Each half cover of a robot's round can needs a small piece at its lower edge that sets its angle before its screws go in. The bottom plate, 199.2 mm across, has a radial slot in its underside for it: 6.1 mm wide, 4.5 deep, open at the rim, straight from a radius of 84.6 mm outwards, with an M2 thread in its roof at radius 94. The cover's wall lies from radius 99.6 to 101.6 and has a notch 6.4 mm wide there, whose top is 4.7 above the plate's underside. The piece goes in from below once the cover is on; nothing may stand below the plate, and the can passes a deck hole of 215.9 mm. Handling knocks are its only load. 600 a year.

This is a plain bar, 18 mm long, 6 wide and 4.5 high, milled from stainless flat, because its end stays exposed to knocks and alcohol.

The width gives 0.05 mm of play a side in the slot and 0.2 in the notch. That is close enough for the cover's screws to find their threads. The height fills the slot, so the key ends flush with the plate.

Centred on the thread at radius 94, it runs from 85 to 103 mm. It starts just outside the slot's round end, passes through the whole wall and stands 1.4 mm proud, still 5 mm inside the deck hole. Its upright edges are rounded by 0.8 mm.

One countersunk M2 screw holds it. The head is 4.5 mm across and leaves about 0.75 mm of metal on each side.

The model, in CadQuery:

```python
"""Cover key. The origin is on its screw's axis, 94 from the can's, at the plate's underside; x runs along the key and z up."""

import cadquery as cq

UNC4 = 2.845
CLEAR = {2: 2.4, 2.5: 2.9, UNC4: 3.2, 3: 3.4, 4: 4.5, 5: 5.5, 6: 6.6}
FLAT_HEAD = 2.24  # head of an ISO 10642 screw, in thread diameters
KEY_W = 6
KEY_H = 4.5
KEY_L = 18


def countersink(places, m):
    """For an ISO 10642 head, flush."""
    return places.cskHole(CLEAR[m], FLAT_HEAD * m, 90)


key = (
    cq.Workplane("XY")
    .box(KEY_L, KEY_W, KEY_H, centered=(True, True, False))
    .edges("|Z")
    .fillet(0.8)
)
key = countersink(key.faces("<Z").workplane(origin=(0, 0, 0)), 2)

result = key
```
